A ballast hook on a seabed lander swings between two plastic side plates. One of these parts is its pivot; a second, 42 mm away, stops its swing.

- Side plates: 15 mm thick each, 11 mm apart, with 10 mm reamed bores in line.
- The hook turns on a plastic bush, 10 mm bore and 10 mm long, that swells slightly in water.
- Worst load on the pivot: 2.5 kN across its axis, in a hard landing.
- After a year at 6,000 m without grease, the hook must still turn by the ballast's weight alone.
- It is put in from one side and must be removable on deck with hand tools.
- Non-magnetic.
- 24 a year.

Seizure is the real danger, so the pin is titanium grade 2, which does not rust, and its shank is 9.85 mm in a 10 mm bore. The 0.15 mm of play leaves room for the bush to swell.

Strength is ample. Even if the side plates bore only at mid-thickness, the bending would be 1,250 N × 10.5 mm = 13 N·m, or 140 MPa in the 9.85 mm shank. The metal yields at 275 MPa.

The pin is turned in one chucking. A 16 × 3 mm head stops it on one side. On the other, a groove 8 mm in diameter and 1.1 mm wide takes a 1 mm retaining clip of standard size, which comes off by hand tool. The clip must be titanium grade 5: the usual spring steel is magnetic, and would rust away in the sea and let the pin slide out. The groove starts 42 mm from the head; the plates measure 41 mm across, so the pin is never pinched. A 1 mm chamfer leads it through both bores.

The stop sees less load, so the same pin does both jobs.

The part in FreeCAD (millimetres):

```python
"""Hook pin. Head under z = 0; one is the hook's pivot, the other its stop."""

import FreeCAD as App
import Part
from FreeCAD import Vector

PIN_D, PIN_PLAY, PIN_HEAD_D, PIN_HEAD_T, PIN_END, PIN_LEAD = 10, 0.15, 16, 3, 3, 1  # play for a bush that swells in the sea
CLIP_GROOVE = 8
CLIP_GROOVE_W = 1.1
CHEEK_T = 15
CHEEK_GAP = 11
PIN_GRIP = CHEEK_GAP + 2 * CHEEK_T + 1


def turned(*profile):
    """Revolves a profile of (radius, z) corners about Z."""
    points = [Vector(r, 0, z) for r, z in profile]
    section = Part.Face(Part.makePolygon(points + points[:1]))
    return section.revolve(Vector(0, 0, 0), Vector(0, 0, 1), 360)


shank, groove, end = (PIN_D - PIN_PLAY) / 2, PIN_GRIP + CLIP_GROOVE_W, PIN_GRIP + CLIP_GROOVE_W + PIN_END
pin = turned((0, -PIN_HEAD_T), (PIN_HEAD_D / 2, -PIN_HEAD_T), (PIN_HEAD_D / 2, 0), (shank, 0), (shank, PIN_GRIP), (CLIP_GROOVE / 2, PIN_GRIP),
             (CLIP_GROOVE / 2, groove), (shank, groove), (shank, end - PIN_LEAD), (shank - PIN_LEAD, end), (0, end))

result = pin
Part.show(result)
```
